A ball screw in a syringe pump turns in two angular contact bearings, and this part holds them in the frame's base plate. Take the top of that plate as zero.

The plate is 6.35 mm thick, with a 21 mm bore and four M2.5 threads on a 26.5 mm circle. Each bearing is 6 x 17 x 6 mm. The screw puts the lower face of the pair at -8.65 and the upper one at +3.35. A separate ring clamps the outer rings from above with the same four screws, and must touch them before it touches this part. Thrust is 150 N downward in work, 400 N either way at a stall and up to 1.2 kN either way when the carriage runs into a hard stop. A lock nut, 11.6 mm across, turns below the bearings, and a pulley begins at -13.95. The carriage comes down to +6.6. Clean indoor air, 500 a year.

The seat, its shoulder and the spigot are all round and share one axis, so this is a turned part. I take 6061: even with some 1.5 kN of clamping from the four screws added to the 1.2 kN of a hit on a stop, the lip under the bearings shears at 2,700/(π x 17 x 2) = 25 MPa.

The spigot is 20.98 mm for the 21 mm bore, and the seat is 17.01 mm so the bearings push in by hand. That leaves a wall of 2 mm. The lip is 2 mm thick with a 14.4 mm hole, which supports the outer ring on 1.3 mm all round and clears the inner one.

A 34 mm flange rests on top of the plate, so working thrust presses it down and doesn't load the screws. It is 2.75 mm thick. The bearings therefore stand 0.6 mm proud, and the clamp ring reaches them first even if the pair is 0.5 mm under its nominal width. Four 2.9 mm holes let the shared screws through.

The model, in CadQuery:

```python
"""Bearing housing. The underside of its flange is z = 0."""

import math
import cadquery as cq

PLATE = 6.35  # thickness of the base plate
FOOT_H = 26
BASE_TOP = FOOT_H + PLATE
FRAME_M = 2.5  # thread of the frame's screws
LEAD_IN = 0.4  # chamfer on bores, spigots and shaft ends
BEARING_OD = 17
BEARING_W = 6
BEARING_Z = 23.7
SHOULDER_Z = BEARING_Z + 2 * BEARING_W
RETAINER_GAP = 0.6  # the outer rings stand so far out of the housing, so the retainer clamps a pair that is 0.5 under its width
HOUSING_D, HOUSING_FLANGE, HOUSING_LIP, HOUSING_LIP_D = 21, 34, 2, 14.4
HOUSING_PCD = 26.5
HOUSING_SCREWS = [(HOUSING_PCD / 2 * math.cos(math.radians(a)), HOUSING_PCD / 2 * math.sin(math.radians(a))) for a in range(45, 360, 90)]
SLIP = 0.02  # taken off a shaft or spigot that slides into its bore
SEAT_PLAY = 0.01  # of a bearing ring that is pushed in by hand: the seat is H7
CLEAR = {2: 2.4, 2.5: 2.9, 3: 3.4, 4: 4.5, 5: 5.5}


def turned(*profile):
    """A solid of revolution about z, through the points (radius, z)."""
    return cq.Workplane("XZ").polyline(profile).close().revolve(360, (0, 0), (0, 1))


HOUSING_TOP, HOUSING_SEAT = SHOULDER_Z - RETAINER_GAP - BASE_TOP, BEARING_Z - BASE_TOP

top, seat = HOUSING_TOP, HOUSING_SEAT
end, spigot, bore = seat - HOUSING_LIP, (HOUSING_D - SLIP) / 2, (BEARING_OD + SEAT_PLAY) / 2
housing = turned((HOUSING_LIP_D / 2, end), (spigot - LEAD_IN, end), (spigot, end + LEAD_IN), (spigot, 0), (HOUSING_FLANGE / 2, 0), (HOUSING_FLANGE / 2, top),
                 (bore + LEAD_IN, top), (bore, top - LEAD_IN), (bore, seat), (HOUSING_LIP_D / 2, seat))
screw_holes = cq.Workplane("XY", origin=(0, 0, -1)).pushPoints(HOUSING_SCREWS).circle(CLEAR[FRAME_M] / 2).extrude(top + 2)

result = housing.cut(screw_holes)
```
